Fourteen suction cups hang under a shared vacuum chamber, and each needs a connector that also limits the leak when its cup misses the carton.

- Port: a G1/8 thread through a 7 mm floor. Another part lies 1.5 mm above the floor inside.
- Seal: a flat ring 13.5 × 10.2 × 1 mm under the floor.
- Cup: a silicone neck with a 7.6 mm bore, 5 mm long, opening below into a 10.4 mm pocket. It is pushed on by hand and pulls with about 8 N.
- Valve parts to house: a loose Ø4 steel ball and a Ø6 × 1 mm dust screen.
- Rushing air must close the path. A cup that lands while it is closed must still empty slowly.
- Neighbouring ports are 35 mm apart, and a socket wrench must fit.
- Light weight matters, as the part rides at the end of a robot arm.
- 2,800 a year.

At 2,800 a year this is a bar-lathe part: hexagon bar of 6061-T6, 14 mm across flats, turned and anodised black. The hexagon stays as a 4 mm head for the wrench and covers the 13.5 mm sealing ring.

The threaded end is 8 mm long. Less the 1 mm ring, it finishes flush with the chamber floor and leaves the gap above it open.

Below the head, an 8 mm stem stretches the 7.6 mm neck, and a 10 mm barb keeps the cup from pulling off.

The ball moves in a 5 mm bore, with 0.5 mm of air all round. Fast flow lifts it against the edge of a 2.5 mm orifice. A 0.5 mm bleed, drilled 2 mm off the axis, passes beside that edge, so air still leaves a cup whose ball is up. The screen sits in a 6 mm seat at the tip, holds the ball in, and leaves a 1 mm wall.

The model, in CadQuery:

```python
"""Cup fitting."""

import math
import cadquery as cq

G18 = 9.73
FITTING_FLATS, FITTING_HEX = 14, 4
FITTING_THREAD, STEM_D, STEM_LENGTH, BARB_D, BARB_LENGTH = 8, 8, 5, 10, 2.5
VALVE_BORE = 5
VALVE_ORIFICE = 2.5
VALVE_DEPTH = 17
SCREEN_D = 6
SCREEN_T = 1
BLEED_D, BLEED_AT = 0.5, 2  # past the seat: a cup that lands with its ball up still empties


def half_section(corners):
    """Half the section of a round piece, from corners (diameter, z)."""
    return cq.Workplane("XZ").polyline([(d / 2, z) for d, z in corners]).close()


FITTING_TIP = -FITTING_HEX - STEM_LENGTH - BARB_LENGTH
FITTING_RELIEF, FITTING_RELIEF_D = 1.5, 8.3
FITTING_CORNERS = FITTING_FLATS / math.cos(math.radians(30))
FITTING = [(SCREEN_D, FITTING_TIP), (STEM_D, FITTING_TIP), (BARB_D, FITTING_TIP + BARB_LENGTH - 0.5), (BARB_D, FITTING_TIP + BARB_LENGTH), (STEM_D, FITTING_TIP + BARB_LENGTH), (STEM_D, -FITTING_HEX),
           (FITTING_FLATS, -FITTING_HEX), (FITTING_CORNERS + 0.2, 0.7 - FITTING_HEX), (FITTING_CORNERS + 0.2, -0.7), (FITTING_FLATS, 0), (FITTING_RELIEF_D, 0), (FITTING_RELIEF_D, FITTING_RELIEF), (G18, FITTING_RELIEF), (G18, FITTING_THREAD - 0.8), (G18 - 2 * 0.8, FITTING_THREAD),
           (VALVE_ORIFICE, FITTING_THREAD), (VALVE_ORIFICE, FITTING_TIP + VALVE_DEPTH + 0.45), (VALVE_BORE, FITTING_TIP + VALVE_DEPTH), (VALVE_BORE, FITTING_TIP + SCREEN_T), (SCREEN_D, FITTING_TIP + SCREEN_T)]

hexagon = cq.Workplane("XY").polygon(6, FITTING_CORNERS).extrude(20, both=True)
bleed = (
    cq.Workplane("XY", origin=(BLEED_AT, 0, FITTING_THREAD))
    .circle(BLEED_D / 2)
    .extrude(-(FITTING_THREAD - FITTING_TIP - VALVE_DEPTH))
)

result = (
    half_section(FITTING)
    .revolve(360, (0, 0, 0), (0, 1, 0))
    .intersect(hexagon)
    .cut(bleed)
)
```
